- Carries a 26 mm camera lens and moves it 0.35 mm either way to focus. Datum: lens middle at mid-focus; + is toward the film.
- Lens: mount M9 x 0.5, 5 mm long, screwed in to set focus.
- Drive: a fork with a 2.0 mm slot, 9.1 to 11 mm above the axis and -0.15 to +2.3 along it, moves 2.7 mm to each side in a straight line.
- Guidance: three fixed round-nosed pips, 1.4 mm across, on a 6.7 mm radius, one straight up; tips at about +2.3.
- Behind: a fixed barrel, 15.2 mm outside and 11.6 inside, starting at +3.4.
- In front: a collar, 15.1 outside and 13.1 inside, from -3.2 to -0.1. Inside it a spring, 12.9 outside and 11.8 inside, pushes back with 0.9 N at 3.7 mm long.
- No light may pass round the cell.
- 200,000 a year.

Focusing takes 0.7 mm of travel from about 31 degrees of turn, far too steep for an ordinary thread. Three ramps do it instead, sloped 0.19, each 5.2 mm wide so the pips stay on them at both ends. Three contacts keep the lens square, and the spring removes play.

The cell is moulded in black ABS, then drilled and tapped M9 x 0.5, so the lens can be screwed to focus.

An 11.4 mm tube turns in the barrel's 11.6 mm bore, and its front end centres the spring. Round it, a skirt of 15.6 mm inside laps the collar by 2.3 mm and the barrel by 1.8 mm at mid-focus. At the ends of travel at least 1.9 and 1.4 mm remain, so light has to turn corners.

A lever ends in a 1.8 mm round at 10 mm radius, with 0.1 mm to each side in the fork. Being round, it fits the slot at every angle.

CAD program (CadQuery, mm):

```python
"""Lens cell. Origin at the middle of the lens. Its lever turns it on three ramps, and its skirt laps the shutter's collar and the barrel to keep light out."""

import math

import cadquery as cq

DRAFT = 0.6
FOCUS_STEP = 2.7
LENS_THREAD, CELL_D, CELL_WEB, SKIRT, LEVER_R, LEVER_D = (9, 0.5), 11.4, (0.5, 1.6), (15.6, 17.6), 10, 1.8
LENS_STEP = 0.35
RAMP_R = 6.7
RAMP_HIGH = 0.65
RAMP_SLOPE = LENS_STEP / FOCUS_STEP * LEVER_R / RAMP_R

bore = LENS_THREAD[0]
(front, back), middle = CELL_WEB, sum(CELL_WEB) / 2
skirt_front, tube_front = front - 2.9, front - 3.1
skirt_back, tube_back = back + 3.6, back + 4.3
slope = math.tan(math.radians(DRAFT))
flare = math.tan(math.radians(4))

# Half section of the web, skirts and tube: radius, y
profile = [
    (bore / 2, tube_front),
    (CELL_D / 2 - (front - tube_front) * slope, tube_front),
    (CELL_D / 2, front),
    (SKIRT[0] / 2, front),
    (SKIRT[0] / 2 + (front - skirt_front) * slope, skirt_front),
    (SKIRT[1] / 2 - (middle - skirt_front) * slope, skirt_front),
    (SKIRT[1] / 2, middle),
    (SKIRT[1] / 2 - (skirt_back - middle) * slope, skirt_back),
    (SKIRT[0] / 2 + (skirt_back - back) * slope, skirt_back),
    (SKIRT[0] / 2, back),
    (CELL_D / 2, back),
    (CELL_D / 2 - (tube_back - back) * slope, tube_back),
    (9.6 / 2 - (6 - tube_back) * flare, tube_back),
    (9.6 / 2 - 3 * flare, 3),
    (bore / 2, 3),
]
cell = cq.Workplane("XY").polyline(profile).close().revolve(360, (0, 0, 0), (0, 1, 0))

# Focus ramps
ramp = (
    cq.Workplane("XY", origin=(0, back, 5))
    .polyline([(-2.6, 0), (2.6, 0), (2.6, RAMP_HIGH + 2.6 * RAMP_SLOPE), (-2.6, RAMP_HIGH - 2.6 * RAMP_SLOPE)])
    .close()
    .extrude(3)
)
for turn in (0, 120, 240):
    cell = cell.union(ramp.rotate((0, 0, 0), (0, 1, 0), turn))

# Lever, rooted inside the skirt's wall
root = sum(SKIRT) / 4
lever = (
    cq.Workplane("XY")
    .box(1.2, back - front, LEVER_R - root, centered=(True, False, False))
    .translate((0, front, root))
)
lever_end = cq.Workplane("XZ", origin=(0, front, LEVER_R)).circle(LEVER_D / 2).extrude(front - back)

result = cell.union(lever).union(lever_end)
```
